Please design the tail that connects a 10 mm bore hose to the exhaust of a bench-top vacuum pump. One goes with each pump, 5,000 a year.

It fits a female 1/4 NPT port in an aluminium housing. The port's thread is 13 mm deep from the housing's end face, and rather shallow, with a core of 11.7 mm. Gas reaches it through a 5.5 mm hole, which the tail should not throttle further.

Measured outward from that end face, the tail may reach 75 mm before the pump exceeds its permitted length. A cowl overhangs the port 14 mm above its axis, as far as 13 mm out.

The exhaust line can be at 0.45 bar above atmosphere. The air is warm and sometimes damp, and I expect the housing to reach about 65 °C. Users must be able to unscrew the tail and connect their own pipework.

At 0.45 bar the gas pushes the hose off with only 0.045 N/mm² × 95 mm² = 4.3 N, so a plastic tail with plain barbs is enough. Nylon does not corrode in damp air and stands 65 °C.

It is injection-moulded lying on the parting line. The thread, hexagon and barbs then form between two mould halves, and nothing has to be unscrewed from the tool.

Three teeth, 11 mm over their crests, stretch the 10 mm hose by a tenth. Their steep sides face the pump and resist pull-off; the end narrows to 9 mm to start the hose.

The bore is at least 6 mm, wider than the 5.5 mm hole before it. Inside the thread and hexagon it opens to 9 to 9.4 mm, which cuts the thread's wall, over its crests, from 3.8 to about 2.1 mm, nearer the 1.7 mm just before the first tooth. Each part of the bore widens toward its own end, so two core pins can draw out.

The thread enters 9 mm and takes sealant, as the port's thread is shallow. The 16 mm hexagon stays 1 mm off the housing, so the taper can tighten.

The part in CadQuery (millimetres):

```python
"""Hose barb."""

import math

import cadquery as cq

NPT_4 = 13.62
BARB_AF = 16
BARB_THREAD_Z, BARB_L = -9, 29


def turned(outline):
    half = [(d / 2, z) for d, z in outline]
    return cq.Workplane("XZ").polyline(half).close().revolve(360, (0, 0, 0), (0, 1, 0))


def hexagon(across, start, end):
    return (
        cq.Workplane("XY")
        .workplane(offset=start)
        .polygon(6, across / math.cos(math.pi / 6))
        .extrude(end - start)
    )


def barb_blank():
    teeth = [point for z in (13, 18, 23) for point in ((9.5, z), (11, z))]  # for a 10 mm hose
    return (
        hexagon(BARB_AF, 1, 8)
        .intersect(turned([(0, 1), (NPT_4, 1), (1.1 * BARB_AF, 1.3), (1.1 * BARB_AF, 7.4), (9.5, 8), (0, 8)]))
        .union(turned([(0, BARB_THREAD_Z), (NPT_4 - 1.6, BARB_THREAD_Z), (NPT_4, BARB_THREAD_Z + 0.8), (NPT_4, 1),
                       (9.5, 1), *teeth, (9, BARB_L), (0, BARB_L)]))
    )


result = barb_blank().cut(
    turned([(0, BARB_THREAD_Z), (9.4, BARB_THREAD_Z), (9, 6), (6, 6), (6.5, BARB_L), (0, BARB_L)])
)
```
